The rear cover of an exercise machine is an ABS hood, open at the front. Beside the back post, behind the seat's rounded corner, a finger could reach in. One closing piece is needed on each side, and the same piece must serve both.

Datum: distances from the machine's middle, heights above the floor, in mm.

- The hood's side wall is 186.3 from the middle inside, and its roof is 493.8 high. An inside radius of 32 joins them.
- The hood's notch for the post has its edge 29 from the middle.
- The piece is fixed in the hood, which slides on from behind over fixed parts. These reach 423 high within 76 of the middle.
- Further out, a moving arm reaches 380.
- On the user's right, 90 from the middle, the motor cable also lies in the hood's way. Its top is at 388.
- Close everything above these parts, with a few millimetres of clearance.
- No load beyond a push by hand. 240 a year.

The opening lies in one upright plane, so a flat plate closes it. I cut it from 3 mm ABS. That is the hood's own material, so the two can be joined with solvent cement and need no screws. A flat piece also turns over to fit the other side.

The outer edge and top follow the hood's inside, with a 32 mm corner. The inner edge stops at 29 mm, level with the post's notch.

The lower edge is stepped, because the plate has to travel over the fixed parts when the hood slides on. Out to 84 mm from the middle it stays 435 mm high, which clears them by 12 mm in height and 8 mm at the side. Beyond that it drops to 388 mm, 8 mm above the moving arm. On the user's right this leaves no clearance over the motor cable, which the plate would rub as the hood slides on. The cable must be laid 5 mm lower there, with its top at 383 mm; there is room for that below it. The step's inner corner has a 5 mm radius, so that the thin plate doesn't crack there.

The part in CadQuery (millimetres):

```python
"""Cover web. Shuts the rear cover's front beside the post, where the seat's rounded corner would let a finger in.
Drawn lying flat: x is the distance from the machine's middle, y the height above the floor."""

import math
import cadquery as cq


def cos(angle):
    return math.cos(math.radians(angle))


def tan(angle):
    return math.tan(math.radians(angle))


def bearing(start, end):
    """The angle of the line from one point to another."""
    return math.degrees(math.atan2(end[1] - start[1], end[0] - start[0]))


COVER_FRAME_REAR = 458
COVER_T = 3
COVER_HALF = 188
COVER_SEAM = 395
COVER_FOOT = 64
REAR_PROFILE = ((745, COVER_FOOT), (735, 340, 130), (590, 487, 200), (COVER_SEAM, 497))
REAR_KNEE, REAR_DRAFTS, REAR_EDGE = 485, (1.2, 3), 35
POST_NOTCH = (58, 530, 6)
WEB_FOOT, WEB_STEP = 388, (84, 435)  # the webs pass over the moving arm, and round the fixed parts beside the post


def rear_half(y):
    """Half the rear cover's outside width; here y runs aft from the seat's front edge."""
    first, second = REAR_DRAFTS
    return COVER_HALF - (min(y, REAR_KNEE) - COVER_FRAME_REAR) * tan(first) - max(y - REAR_KNEE, 0) * tan(second)


*_, hump, brow = REAR_PROFILE
slope, inner, outer = bearing(brow, hump), POST_NOTCH[0] / 2, rear_half(COVER_SEAM + COVER_T) - COVER_T
top = brow[1] - COVER_T / cos(slope) + COVER_T * tan(slope)
web = (
    cq.Workplane("XY")
    .polyline([(WEB_STEP[0], WEB_FOOT), (outer, WEB_FOOT), (outer, top), (inner, top), (inner, WEB_STEP[1]), WEB_STEP])
    .close()
    .extrude(COVER_T)
    .edges(cq.selectors.NearestToPointSelector((outer, top, COVER_T / 2)))
    .fillet(REAR_EDGE - COVER_T)
    .edges(cq.selectors.NearestToPointSelector((inner, WEB_STEP[1], COVER_T / 2)))
    .fillet(5)
    .edges(cq.selectors.NearestToPointSelector((*WEB_STEP, COVER_T / 2)))
    .fillet(5)
)

result = web
```
